This is the front cover of a robot hand, over its circuit boards; two are made a year for a dry laboratory. In the hand's frame (x forward, y toward the little finger, z up) the back cover ends at x = 78, with its side at y = 45 and its bottom at z = -63.5. Two M2 threads in a plate at x = 81 lie at y = 8, z = -44 and -2, with axes turned 10° toward the thumb. A trim panel is stuck on at x = 90, from y = -25 to 53 and z = -62 to 14. Knuckles stand at (y, z) = (-41, 60), (-17, 62), (5, 55) and (24, 45), and 14 mm thick fingers bend forward over the cover. The last finger's motor block reaches x = 86 and down to z = 22, and screw heads on its front reach x = 89. The thumb's knuckle at (-50, -17) needs 17 mm clear above and below. It bears only light touches.

The fingers shape this cover more than the boards do. Its top edge dips to about z = 45 under the first two knuckles, well below a finger bent level. Beside them a deeper notch goes down to z = 22 for the motor block's screw heads, which would touch the front wall. On the thumb's side an opening from z = -36 to 1 gives the knuckle its room.

The shell is a shallow tray with 2 mm walls. It starts 0.3 mm in front of the back cover, as a seam. On one side it swells past y = 45 to carry the trim panel's edge. Above z = 18 the face steps 1.5 mm forward, which makes the front wall 3.5 mm thick there.

Two M2 screws sit deep in 8 mm posts, turned 10° to match the threads. The trim panel hides them. Two nail notches in the lower edge help to lift the shell off. Each is open at the seam and ends at x = 84 in a 0.8 mm ledge, on which a nail pulls forward; a notch that ran out through the front face would give it nothing to pull on. Above the notches 1.2 mm of the wall is left.

So many cut-outs in a thin tray suit PA12 powder printing, and two a year pay for no mould. It is painted.

CAD program (build123d, mm):

```python
"""Palm shell. Scalloped under the fingers' pivots, and notched for the little finger and the thumb."""

import math
from collections import namedtuple
from build123d import *

FRONT = (1, 0, 0)
Screws = namedtuple("Screws", "standard size length seats")


def seat(x, y, z, way):
    """A place whose Z points along way."""
    return Plane((x, y, z), z_dir=way).location


def polar(radius, angle):
    return radius * math.cos(math.radians(angle)), radius * math.sin(math.radians(angle))


CLEARANCE = {1.6: 1.8, 2: 2.2, 2.2: 2.5, 2.5: 2.7, 2.9: 3.4, 3: 3.4, 4: 4.5, 5: 5.5, 6: 6.6, 8: 9}  # ISO 273
COUNTERBORE = {1.6: 3.4, 2: 4.3, 2.2: 4.6, 2.5: 5.2, 2.9: 6.5, 3: 6.5, 4: 8, 5: 10, 6: 11, 8: 15}
CAP = "ISO4762"
SUNK = "ISO10642"
SEAM = 0.3
PALM_TWIST = 10  # the fingers close toward the thumb
WALL = 2
PALM = Rot(0, 0, -PALM_TWIST)
FLOOR_FRONT = 49
SPACER = 6
BOARD = 1
FACE_PLATE = 2
FACE_PLATE_BACK = FLOOR_FRONT + 4 * SPACER + 3 * BOARD
SHELL_SEAM = 78
PALM_FACE = 90
PANEL_FACE = 94
SHELL_SIDE = 45
SHELL_BOTTOM = -63.5
PALM_SECTION = ((-64, SHELL_BOTTOM, 16), (SHELL_SIDE, SHELL_BOTTOM, 4), (SHELL_SIDE, 70), (-57, 70), (-52, 16, 14), (-33, -2, 6), (-64, -16))
PANEL_OUTLINE = ((-19, -56, 6), (20, -32, 30), (12, -23, 41), (22, -14, 28), (-19, 8, 6))
GRIP_NOTCHES = (-34, 23)  # for a fingernail, under the palm shell
PALM_SCREWS = Screws(CAP, 2, 5, [seat(FACE_PLATE_BACK + FACE_PLATE + 3, 22, z, FRONT) for z in (-44, -2)])


def belt(*circles, inset=0):
    """The face round circles (x, y, radius) taken anticlockwise; a negative radius is a hollow curve, 0 a sharp corner."""
    circles = [(Vector(x, y), r - inset) for x, y, r in circles]
    runs = []
    for (a, ra), (b, rb) in zip(circles, circles[1:] + circles[:1]):
        angle = math.atan2(b.Y - a.Y, b.X - a.X) - math.acos((ra - rb) / (b - a).length)
        out = Vector(math.cos(angle), math.sin(angle))
        runs.append((a + out * ra, b + out * rb, angle))
    edges = []
    for (centre, r), before, after in zip(circles, runs[-1:] + runs, runs):
        if r:
            turn = (after[2] - before[2]) % math.copysign(math.tau, r)
            edges.append(Edge.make_three_point_arc(before[1], centre + Vector(*polar(r, math.degrees(before[2] + turn / 2))), after[0]))
        edges.append(Edge.make_line(after[0], after[1]))
    return Face(Wire(edges))


def outline(*corners, inset=0):
    """The face through corners (x, y) or (x, y, radius)."""
    if sum(a[0] * b[1] - a[1] * b[0] for a, b in zip(corners, corners[1:] + corners[:1])) < 0:
        corners = corners[::-1]
    points, circles = [Vector(*c[:2]) for c in corners], []
    for before, point, after, corner in zip(points[-1:] + points, points, points[1:] + points[:1], corners):
        a, b = (before - point).normalized(), (after - point).normalized()
        side = math.copysign(1, b.cross(a).Z)
        radius = max(corner[2] - side * inset, 0.3) if len(corner) > 2 else 0
        centre = point + (a + b) * ((radius + side * inset) / abs(a.cross(b).Z))
        circles.append((centre.X, centre.Y, side * radius))
    return belt(*circles)


def oblong(x0, x1, y0, y1, radius=0):
    return outline(*[(x, y, radius) if radius else (x, y) for x, y in ((x0, y0), (x1, y0), (x1, y1), (x0, y1))])


def along_x(face, start, end, mode=Mode.ADD, at=Location()):
    """Extrudes a (y, z) face."""
    extrude(at * (Plane.YZ.offset(start) * face), end - start, Plane(at).x_dir, mode=mode)


def along_y(face, start, end, mode=Mode.ADD, at=Location()):
    """Extrudes an (x, z) face."""
    extrude(at * (Plane.XZ.offset(-start) * face), end - start, Plane(at).y_dir, mode=mode)


def along_z(face, start, end, mode=Mode.ADD, at=Location()):
    """Extrudes an (x, y) face."""
    extrude(at * (Plane.XY.offset(start) * face), end - start, Plane(at).z_dir, mode=mode)


def holes(seats, *profile, at=Location()):
    """Cuts a hole whose wall runs down through (diameter, z) at each seat."""
    wall = [(d / 2, z) for d, z in profile if d]
    tool = Solid.revolve(Plane.XZ * outline((0, profile[0][1]), *wall, (0, profile[-1][1])), 360, Axis.Z)
    with Locations(*[at * place for place in seats]):
        add(tool, mode=Mode.SUBTRACT)


def clear(screws, depth, recess=0, at=Location(), hole=0):
    """Clearance holes; recess is the room for the head above its seat."""
    hole, room = hole or CLEARANCE[screws.size], COUNTERBORE[screws.size]
    if screws.standard == SUNK:
        head = 2.24 * screws.size
        wall = [(head + 2 * recess, recess), (hole, (hole - head) / 2)]
    else:
        wall = [(room, recess), (room, 0), (hole, 0)] if recess else [(hole, 0)]
    holes(screws.seats, *wall, (hole, -depth), at=at)


top = ((-60, 53), (-54, 51.5), (-41, 43, 12), (-30, 50, 1), (-17, 43, 12), (-7, 49, 1), (7, 43, 8), (10, 22, 12), (36, 22, 12), (38, 31.5, 2), (50, 31.5), (50, 80), (-60, 80))
with BuildPart() as shell:
    along_x(outline(*PALM_SECTION), SHELL_SEAM + SEAM, PALM_FACE)
    fillet(shell.faces().sort_by(Axis.X)[-1].edges().filter_by(lambda edge: edge.center().Y < -40 and edge.center().Z < -17 or edge.center().Z < -55 or edge.center().Y > 43), 1.8)
    along_x(belt(*PANEL_OUTLINE, inset=0.4), SHELL_SEAM + SEAM, PALM_FACE)
    along_y(outline((PALM_FACE - 1, 14.5), (PALM_FACE + 1.5, 18), (PALM_FACE + 1.5, 60), (PALM_FACE - 1, 60)), -50, SHELL_SIDE - 2)
    along_x(outline(*PALM_SECTION, inset=WALL), SHELL_SEAM, PALM_FACE - WALL, Mode.SUBTRACT)
    along_x(belt(*PANEL_OUTLINE, inset=WALL + 0.4), SHELL_SEAM, PALM_FACE - WALL, Mode.SUBTRACT)
    along_x(outline(*top), SHELL_SEAM, PANEL_FACE, Mode.SUBTRACT)
    along_x(outline((-80, -36), (-27, -36, 4), (-27, 1, 4), (-80, 1)), SHELL_SEAM, PANEL_FACE, Mode.SUBTRACT)
    for place in PALM_SCREWS.seats:
        add(Solid.make_cylinder(4, 12, Plane(PALM * place * Pos(0, 0, -3))) & Solid.make_box(20, 200, 200, Plane((PALM_FACE - 21, -100, -100))))
    clear(PALM_SCREWS, 3, recess=12, at=PALM)
    for y in GRIP_NOTCHES:
        along_z(oblong(SHELL_SEAM - 1, PALM_FACE - 6, y - 3, y + 3, 1), SHELL_BOTTOM, SHELL_BOTTOM + 0.8, Mode.SUBTRACT)  # open at the seam; the nail pulls on the ledge at the front end

result = shell.part
```
